On top of a driverless truck's body, a cover is needed from the bulkhead's rear face forward, between side walls 706 apart; the bulkhead's top edge lies 6 below theirs. Measured ahead of that rear face and from the middle, it holds a touch screen's bracket (two M6, 61 ahead, 40 each side), an aerial (two M4, 27 ahead, 90 each side, its cable at 60 right) and the rear of a plastic console (two M5, 113 ahead, 150 each side), whose underside slopes down forward at 14.5 degrees from wall-top level 77 ahead. The screen's pocket fills the room beyond 132 ahead, switches hang from the console beyond 95 ahead wherever it is more than 215 from the middle, people press on the screen with 100 N, and 300 are made each year.

One sheet can close the top and carry the console if it follows both slopes. I use 6 mm S235, laser-cut with a single 14.5 degree bend, 77 ahead of the rear face. The level part lies on the bulkhead, flush with the walls' tops, and is welded in. The sloping part lies flat under the console.

The slope is a tongue 420 wide that ends 126 ahead, short of the screen's pocket. Outside the tongue the sheet stops about 89 ahead, because the switches hang there.

The sheet can't be bent beside the tongue: only 12 of it lies beyond the bend line there, and a press brake's die for 6 mm sheet, about 48 wide, needs some 24 to rest on. So a slit 2 wide runs along each side of the tongue, from the front edge back to 71 ahead, and the tongue alone is bent, with 51 beyond the line. The strips beside it stay level and end 6 short of the console, which begins 95 ahead.

All the M4, M5 and M6 screws hold in threads cut in the sheet. Six millimetres gives even the M6 a full diameter of thread, so nothing needs a nut that a fitter would have to reach from below. The aerial's cable goes through a 9 mm hole.

CAD program (build123d, mm):

```python
"""Lid. Closes the top behind the console; its tongue carries the console.

x runs to the right from the middle, y to the rear, z up from the floor.
The bulkhead's rear face lies at y = -245, the side walls' tops at z = 1196.
"""

import math
from build123d import *

def tan(angle):
    return math.tan(math.radians(angle))


SIDES = (1, -1)  # right, left
HALF_WIDTH, WALL_T = 365, 12
INSIDE = HALF_WIDTH - WALL_T
WALL_FRONT = -332
BODY_TOP = 1196
BULKHEAD_REAR = -245
LID_T = 6
COVER_Y = -548
COVER_REAR = WALL_FRONT - 1
SHOULDER = 27
TRIM_T, TRIM_GAP = 3, 0.3  # trim round the truck's front, and the gap behind it; they place the console's front edge
RIM_TOP, RIM_RISE = 1113, 14.5  # the console starts 0.1 above this height, and climbs at this angle toward the rear
CONSOLE_T = 3.4
CONSOLE_RINGS = ((0, 0), (14, 0.8), (20, 7), (33, 55))  # height, inset
CONSOLE_H = CONSOLE_RINGS[-1][0]
CONSOLE_Y = COVER_Y + SHOULDER - TRIM_T - TRIM_GAP
CONSOLE_L = (COVER_REAR - CONSOLE_Y) / math.cos(math.radians(RIM_RISE))
CONSOLE = Pos(0, CONSOLE_Y, RIM_TOP + 0.1) * Rot(RIM_RISE, 0, 0)  # the console's own frame
CONSOLE_SCREW_AT = (150, 180)
SCREEN_BRACKET_SCREWS = [(side * 40, -306) for side in SIDES]
AERIAL_Y = -272
AERIAL_SCREW_X = 90


def outline(points, plane=Plane.XY):
    """A polygon; a third number rounds that corner."""
    with BuildSketch() as shape:
        with BuildLine():
            Polyline(*[p[:2] for p in points], close=True)
        make_face()
        for x, y, radius in (p for p in points if len(p) == 3 and p[2]):
            fillet(shape.vertices().sort_by_distance((x, y, 0))[0], radius)
    face = shape.face()
    return plane * (face if face.normal_at().Z > 0 else -face)


def folded(path, thickness, radius):
    """Section of a bent strip: one face follows the path, the metal lies to its left. radius: inside the bends, unless a point gives its own."""
    points = [Vector(p[:2]) for p in path]
    ways = [(b - a).normalized() for a, b in zip(points, points[1:])]
    near, far = [], []
    for given, point, before, after in zip(path, points, [ways[0], *ways], [*ways, ways[-1]]):
        across = point + Vector(-(before + after).Y, (before + after).X) * (thickness / (1 + before.dot(after)))
        turn, r = before.cross(after).Z, given[2] if len(given) == 3 else radius
        radii = (0, 0) if abs(turn) < 1e-6 else (r + thickness, r) if turn > 0 else (r, r + thickness)
        near.append((point.X, point.Y, radii[0]))
        far.append((across.X, across.Y, radii[1]))
    return outline(near + far[::-1])


def drum(diameter, z0, z1, points=((0, 0),), mode=Mode.ADD):
    with Locations(*[(x, y, (z0 + z1) / 2) for x, y in points]):
        Cylinder(diameter / 2, abs(z1 - z0), mode=mode)


def bore(diameter, z0, z1, points=((0, 0),)):
    drum(diameter, z0, z1, points, Mode.SUBTRACT)


def drill(diameter, depth, places):
    """Holes that enter at each place and run against its z."""
    with Locations(*places):
        Cylinder(diameter / 2, depth, align=(Align.CENTER, Align.CENTER, Align.MAX), mode=Mode.SUBTRACT)


def pair(x, y=0, z=0):
    return [Pos(side * x, y, z) for side in SIDES]


CONSOLE_SCREW_SEATS = pair(*CONSOLE_SCREW_AT, CONSOLE_H)
LEDGE_TIP = (CONSOLE * Pos(0, CONSOLE_SCREW_AT[1] - 14, CONSOLE_H - CONSOLE_T)).position
LID_KNEE = LEDGE_TIP.Y + (BODY_TOP - LEDGE_TIP.Z) / tan(RIM_RISE)
LID_CABLE_X = 60
SLIT_W, SLIT_END = 2, LID_KNEE + LID_T  # a slit along each side of the tongue ends behind the bend, so that the tongue bends alone
STRIP_END = (CONSOLE * Pos(0, CONSOLE_L + 7, CONSOLE_H - CONSOLE_T)).position.Y  # beside the tongue the sheet stops short of the console

tongue = CONSOLE_SCREW_AT[0] + 60
with BuildPart() as lid:
    extrude(Plane.YZ * folded([(BULKHEAD_REAR, BODY_TOP), (LID_KNEE, BODY_TOP), (LEDGE_TIP.Y, LEDGE_TIP.Z)], LID_T, LID_T), tongue, both=True)
    for side in SIDES:  # the sheet beside the tongue stays level
        level = [(tongue, BULKHEAD_REAR), (INSIDE, BULKHEAD_REAR), (INSIDE, STRIP_END), (tongue + SLIT_W, STRIP_END), (tongue + SLIT_W, SLIT_END), (tongue, SLIT_END)]
        extrude(outline([(side * x, y) for x, y in level], Plane.XY.offset(BODY_TOP)), -LID_T)
    drill(5, CONSOLE_T + LID_T + 1, [CONSOLE * seat for seat in CONSOLE_SCREW_SEATS])
    bore(6, BODY_TOP - LID_T, BODY_TOP, SCREEN_BRACKET_SCREWS)
    bore(4, BODY_TOP - LID_T, BODY_TOP, [(side * AERIAL_SCREW_X, AERIAL_Y) for side in SIDES])
    bore(9, BODY_TOP - LID_T, BODY_TOP, [(LID_CABLE_X, AERIAL_Y)])

result = lid.part
```
